Between a ceramic cap and the copper tube through its centre, a gas-tight link is needed that tolerates movement. Heights are from the ceramic's top face.

- Ceramic: alumina, with a 13.3 mm hole and a recess 18.5 mm across and 0.8 mm deep. The flat face begins outside the recess.
- Copper tube: foot 13 mm across; above height 3 it widens to 15 mm and rests on this part during brazing.
- As the device heats, the tube rises about 0.05 mm against the ceramic, up to 60,000 times.
- A trigger tube stands nearby, its near side at radius 12.8. Keep at least 1 mm away.
- Annual quantity: 20,000.

Alumina cracks if a stiff metal with another expansion is brazed to it. Kovar is close to it in expansion, and thin sheet yields. I use 0.15 mm, blanked and drawn.

The upright wall is 13.2 mm inside, 0.2 mm over the copper foot, and 3 mm high, so the tube's shoulder rests on its rim and the joint has length.

The flange reaches 22.5 mm. I ask the ceramic's designer to widen the recess from 18.5 to 20 mm; the flange's outer 1.25 mm then lie on the ceramic, and the ring inside 20 mm spans the recess. That free ring, with the bend of 0.7 mm inner radius, takes the 0.05 mm of movement by flexing. Without the recess, the flange would be brazed down close to the wall. The edge stays 1.55 mm from the trigger tube.

Both the thin sheet and the wider recess are needed. In 0.25 mm sheet over an 18.5 mm recess, the ring would be 2.4 mm wide from wall to recess edge, and the movement would bend it to about 3 x 138,000 x 0.25 x 0.05 / 2.4² = 900 MPa. Kovar softened by brazing yields near 345 MPa: such a ring would yield to and fro at each heating, and could crack and leak before the 60,000 are over. With 0.15 mm sheet alone it would be 2.5 mm wide and still see about 500 MPa. With the 20 mm recess as well it is 3.25 mm wide, and sees about 3 x 138,000 x 0.15 x 0.05 / 3.25² = 290 MPa.

The model, in build123d:

```python
"""Top cup. Its flange spans the ceramic's recess, and flexes as the hot copper tube rises."""

from build123d import *

PLAY = 0.2
CUP_D, CUP_H, CUP_T, CUP_R = 22.5, 3, 0.15, 0.7  # thin, to flex over a 20 mm recess without yielding
FOOT_D = 13
CUP_MID = (FOOT_D + PLAY + CUP_T) / 2
CUP_LINE = [(CUP_MID, CUP_H), (CUP_MID, CUP_T / 2), (CUP_D / 2, CUP_T / 2)]
CUP_RADIUS = CUP_R + CUP_T / 2
corners = CUP_LINE
thickness = CUP_T
radius = CUP_RADIUS

with BuildPart() as shell:
    with BuildSketch(Plane.XZ):
        with BuildLine():
            FilletPolyline(*corners, radius=radius)
        trace(line_width=thickness)
    revolve(axis=Axis.Z)

result = shell.part
```
